- Connects a battery's output lead to a flat blade, and lets go of it each time the pack is taken off: 2,500 times.
- Datum: the wall behind the contact, on the pole's axis.
- Plastic chamber round it: 8.6 wide, 10.7 high, 15.8 mm deep, open at the wall.
- Blade: 1.5 mm thick, 8 mm high, silver-plated. It enters from the front through a slot 2.4 mm wide and stops with its tip 6 mm from the wall.
- The blade may stand a few tenths of a millimetre off centre.
- A stranded 2.5 mm² lead comes through the wall on the axis.
- 20 A continuous; damp air.
- Needed: 40,000 a year, two per pack.

Two legs that grip the blade from both sides balance their own force, so the contact can float and follow a blade off centre. Phosphor bronze gives spring and conductivity. The strip is blanked, formed on slides, then silver-plated over nickel for low resistance and wear.

The strip is 0.6 mm thick and 10 mm high, so the two legs offer 12 mm² to the current. Bends have a 1.2 mm inner radius, two thicknesses, to avoid cracks.

The legs lean in to a waist gap of about 0.5 mm, so the blade spreads each by 0.5 mm. With legs and back both bending, that takes about 10 N. The most stressed section is the back beside its solder hole: 10 × 11.5 / 0.46 = 250 MPa.

The tips flare outward to catch the blade. The lead's core goes into the 2.4 mm hole.

The part in build123d (millimetres):

```python
"""Spring contact. Drawn free: the waist is narrower than the blade, which spreads it."""

from build123d import *

WIRE_HOLE = 2.4
CONTACT_T, CONTACT_H, CONTACT_R = 0.6, 10, 1.2
CONTACT_BACK, CONTACT_LEG, CONTACT_TIP, CONTACT_LEAN, CONTACT_FLARE = 8.8, 12.5, 3.6, 19, 60


def both_sides(half):
    return half + [(-u, *rest) for u, *rest in half[::-1] if u]


heel = Vector(CONTACT_BACK / 2, CONTACT_T / 2)
waist = heel + Vector(0, CONTACT_LEG).rotate(Axis.Z, CONTACT_LEAN)
tip = waist + Vector(0, CONTACT_TIP).rotate(Axis.Z, CONTACT_LEAN - CONTACT_FLARE)
with BuildPart() as contact:
    with BuildSketch():
        with BuildLine():
            FilletPolyline(*both_sides([(p.X, p.Y) for p in (tip, waist, heel)]), radius=CONTACT_R + CONTACT_T / 2)
        trace(line_width=CONTACT_T)
    extrude(amount=CONTACT_H / 2, both=True)
    with Locations(Plane.XZ):
        Hole(WIRE_HOLE / 2, 1)

result = contact.part
```
